Design the wheel that carries a press-on tyre on a tug for ships' decks.

Zero is the hub's outer face; outboard is positive.
- The hub has a 149.95 mm pilot reaching to +18 mm, and six M16 threads on a 205 mm circle. Its flange, just inboard of zero, is 244 mm across.
- The tyre comes on a steel band, 380 mm bore and 130 mm wide, and must be centred on zero. It is pressed on, and held by that fit alone.
- A 376 mm cover disc has its edge at +66 mm.
- Radial load is 27 kN, and driving or braking torque up to 2 kN m.
- The wheel must come off with the tyre on it. Salt water gets everywhere.

We need 24 a year.

With the tyre centred on the hub's face, the web can stand almost under the load. It runs from 0 to +20 mm, so its middle is only 10 mm off the tyre's, and 27 kN bends it with just 0.27 kN m.

Ductile iron, sand-cast, gives rim and web in one piece and stands shocks that would crack grey iron. The wheel is then turned from both sides. The rim is 380 mm across, 130 wide and 13 thick, and is turned to suit the measured band, since the press fit is all that holds the tyre.

The web is 20 mm thick out to 250 mm diameter, which covers hub flange and bolt heads, and 16 mm beyond. A 6 mm bevel fills its corner with the rim on each side. Six 17.5 mm holes take M16 bolts. At 2 kN m each carries 3.3 kN, which friction between the faces can hold.

With bolt holes alone, the wheel couldn't be counted on to come off. Its bore has only 0.05 mm of play on the pilot, where salt water will rust it fast, and nothing would be there to push it off. So the web has two M16 threads right through, opposite each other on the 205 mm circle and midway between bolt holes, and two of the wheel's bolts can jack it off the hub's flange. These are 40 mm long, but up to 6 mm under the head may lack full thread, so they are sure to push the wheel 14 mm along the 18 mm pilot. By then the rust's grip is broken, and the wheel is pulled off the rest by hand. Until they are needed, both threads are packed with grease and closed with plastic plugs, or they would rust too.

The model, in CadQuery:

```python
"""Drive wheel. Its axis is z, outboard is positive, and the hub's outer face, the brief's zero, lies at z = 815."""

import cadquery as cq

CLEAR = {4: 4.5, 5: 5.5, 6: 6.6, 8: 9, 10: 11, 12: 13.5, 16: 17.5}
HUB_PCD = 205
HUB_PILOT = 150
HUB_FACE = 815
RIM_D = 380
TYRE_W = 130
TYRE_X = 750
WEB_T = 20
WEB_BOSS_D = 250
WEB_RELIEF = 2


def drive_wheel_section():
    rim, inside, boss = RIM_D / 2, RIM_D / 2 - 13, WEB_BOSS_D / 2

    def half(face, web, edge):
        return [(HUB_PILOT / 2, face), (boss, face), (boss + WEB_RELIEF, web), (inside - 2, web), (inside, edge), (rim, edge)]

    lower = half(HUB_FACE, HUB_FACE + WEB_RELIEF, TYRE_X)
    upper = half(HUB_FACE + WEB_T, HUB_FACE + WEB_T - WEB_RELIEF, TYRE_X + TYRE_W)
    web_corners = cq.selectors.BoxSelector((inside - 3, HUB_FACE, -1), (inside - 1, HUB_FACE + WEB_T, 1))
    return (
        cq.Sketch()
        .polygon([*lower, *upper[::-1], lower[0]])
        .vertices(web_corners)
        .chamfer(6)
        .reset()
        .vertices("<X")
        .chamfer(1)
        .reset()
        .vertices(">X")
        .chamfer(2)
        .reset()
    )


hub_plane = cq.Workplane("XY", origin=(0, 0, HUB_FACE + WEB_T))

wheel = cq.Workplane("XZ").placeSketch(drive_wheel_section()).revolve(360, (0, 0, 0), (0, 1, 0))
wheel = wheel.copyWorkplane(hub_plane).polarArray(HUB_PCD / 2, 0, 360, 6).hole(CLEAR[16])
# M16, drawn at full diameter; two wheel bolts in them push the wheel off
wheel = wheel.copyWorkplane(hub_plane).polarArray(HUB_PCD / 2, 30, 360, 2).hole(16)  # midway between bolt holes

result = wheel
```
